Control surface for the trailing edge of a drone's left wing, hinged along its upper front edge by flexible tape.

Datum: inner end of the hinge line, on the upper face.
1. The wing's opening is 482 mm long along the hinge, which is swept 15°. Its outer end runs fore and aft, and the surface must not rub there.
2. The wing is 7.5 mm thick at the hinge. Its trailing edge, 50 mm behind measured fore and aft, is 2 mm thick.
3. Travel is 22° up and down.
4. A horn is clamped on by two M2 screws, 12.5 mm behind the hinge, at 97.75 and 105.25 mm along it.
5. Air load: up to 0.14 N·m about the hinge. A carbon tube, 5 mm in diameter and 420 mm long, is to be let in against twist.
6. It should be as light as possible. Outdoors; 120 a year.

The section is the same from end to end, so I saw the elevon from a foam profile and drill two 2.2 mm holes for the horn. No mould is needed.

The top is flat, so the hinge tape lies smoothly across it. Below, the section tapers to the wing's 2 mm trailing edge. Hinged at the top, the lower front corner swings toward the wing when the elevon goes down. The nose is therefore cut back at 30°, which clears the 22° of travel. A 0.8 mm gap at the top lets the tape flex.

The groove for the tube runs along the underside, 7.6 mm behind the hinge, where the section is still deep enough to hold all 5 mm. It is open below, so the tube is simply pressed into glue.

Both ends are cut fore and aft to follow the wing. At 478 mm along the hinge, it leaves a slit of 3.5 mm at the outer end.

The model, in CadQuery:

```python
"""Left elevon."""

from math import cos, pi, radians, sin, tan
import cadquery as cq

SIDES = 1, -1
M2_CLEAR = 2.2
HINGE_SWEEP = 15
ELEVON_Y = 146
SLIT_Y = 611.5
SLIT = 3.5
ELEVON_CHORD = 50
HINGE_THICK = 7.5
EDGE_THICK = 2
GLUE = 0.1
HINGE_GAP = 0.8
HINGE_BEVEL = 30
STIFFENER_U = -7.6
STIFFENER_D = 5
HORN_V = 101.5
HORN_U = -12.5
HORN_SCREWS = 7.5
ELEVON_WIDTH = ELEVON_CHORD * cos(radians(HINGE_SWEEP))
ELEVON_LENGTH = (SLIT_Y - SLIT - ELEVON_Y) / cos(radians(HINGE_SWEEP))


def elevon_under(u):
    return -HINGE_THICK - u * (HINGE_THICK - EDGE_THICK) / ELEVON_WIDTH


ELEVON_HEEL = -HINGE_GAP - 6 * tan(radians(HINGE_BEVEL))
STIFFENER_W = elevon_under(STIFFENER_U) + STIFFENER_D / 2 + GLUE / 2


def elevon_section():
    """Corners (u, w): flat top, blunt trailing edge, groove for the torque tube, and a nose bevelled to let it down."""
    r = (STIFFENER_D + GLUE) / 2
    groove = [(STIFFENER_U + r / cos(pi / 8) * cos(k * pi / 8), STIFFENER_W + r / cos(pi / 8) * sin(k * pi / 8)) for k in (7, 5, 3, 1)]
    return [(-HINGE_GAP, 0), (-ELEVON_WIDTH, 0), (-ELEVON_WIDTH, -EDGE_THICK), (STIFFENER_U - r, elevon_under(STIFFENER_U - r)), *groove,
            (STIFFENER_U + r, elevon_under(STIFFENER_U + r)), (ELEVON_HEEL, elevon_under(ELEVON_HEEL)), (-HINGE_GAP, -1)]


def make_left_elevon():
    skew = ELEVON_WIDTH * tan(radians(HINGE_SWEEP))
    # both ends run fore and aft
    plan = (
        cq.Workplane("XY")
        .polyline([(0, 0), (-2 * ELEVON_WIDTH, 2 * skew), (-2 * ELEVON_WIDTH, ELEVON_LENGTH + 2 * skew), (0, ELEVON_LENGTH)])
        .close()
        .extrude(2 * HINGE_THICK, both=True)
    )
    return (
        cq.Workplane("XZ")
        .polyline(elevon_section())
        .close()
        .extrude(-(ELEVON_LENGTH + 2 * skew))
        .intersect(plan)
        .copyWorkplane(cq.Workplane("XY"))
        .pushPoints([(HORN_U, HORN_V + s * HORN_SCREWS / 2) for s in SIDES])
        .hole(M2_CLEAR)
    )


result = make_left_elevon()
```
